Please design the cooler for the two switching transistors of a 150 W computer power supply, 200 a year, one per supply. Their loss isn't measured yet, so tell me the temperature rise per watt.

The datum is the cooler's middle on the board's upper face, with y along the air stream. The board has 3.4 mm holes at y ±25 to hold the cooler from below. The transistors stand upright at y ±12, their backs 3.05 mm to the left of the middle, with 0.05 mm of that for heat sink compound. Their 3.2 mm screw holes are 19 mm up. Each case is 10 mm wide, reaches 3.3 mm above its hole and is fully insulated.

Capacitors begin 15 mm to the left and a transformer 12 mm to the right. The board ends at y -32, and the supply's cover leaves 74 mm of height. A fan draws air of up to 58 °C past at about 0.5 m/s. The computer travels by road, with shocks of 5 g.

A constant section suits this job, because the air runs straight along the cooler. I saw it 60 mm long from an extruded 6063 profile, then drill and tap it M3.

The upright web is 6 mm thick, which gives the transistor screws two diameters of thread. It is 48 mm high. Four fins, 18 mm across and 2.5 mm thick, sit at its head. The lowest starts 26 mm up, 3.7 mm above the transistors, so cases and screws go on from the side. The fins clear the capacitors by 6 mm and the transformer by at least 3 mm.

They raise the surface from 108 x 60 mm to 204 x 60 mm, or 0.012 m². At about 13 W/m²K that gives 1 / (13 x 0.012) = 6.4 K per watt, to be tested.

Two tapped holes, 9 mm deep, take the screws from below. The cooler weighs 66 g, so 5 g makes 3.2 N at 28 mm height. Over the 3 mm half width of the foot, that pulls each screw with about 15 N, which is little for M3.

CAD program (FreeCAD, mm):

```python
"""Supply heat sink."""

import FreeCAD as App
import Part
from FreeCAD import Vector

X = Vector(1, 0, 0)
M3 = 3
TAP_DEEP = 9
PSU_SINK_WEB = 6
PSU_FIN_PITCH = 6.5
MAINS_SINK = dict(length=60, height=48, fin=(18, 2.5), count=4, feet=(-25, 25), seats=(-12, 12))
TO220_Z = 19


def fin_heights(height, fin, count):
    return [height - fin[1] / 2 - PSU_FIN_PITCH * k for k in reversed(range(count))]


def finned_web(length, height, fin, count, feet, seats):
    """An extruded web with fins at its head; it stands on the board, along the air"""
    web = Part.makeBox(PSU_SINK_WEB, length, height, Vector(-PSU_SINK_WEB / 2, -length / 2, 0))
    fins = [
        Part.makeBox(fin[0], length, fin[1], Vector(-fin[0] / 2, -length / 2, z - fin[1] / 2))
        for z in fin_heights(height, fin, count)
    ]
    sink = web.multiFuse(fins).removeSplitter()
    holes = [Part.makeCylinder(M3 / 2, TAP_DEEP, Vector(0, y, 0)) for y in feet]
    holes += [Part.makeCylinder(M3 / 2, 2 * PSU_SINK_WEB, Vector(-PSU_SINK_WEB, y, TO220_Z), X) for y in seats]
    return sink.cut(holes)


result = finned_web(**MAINS_SINK)
Part.show(result)
```
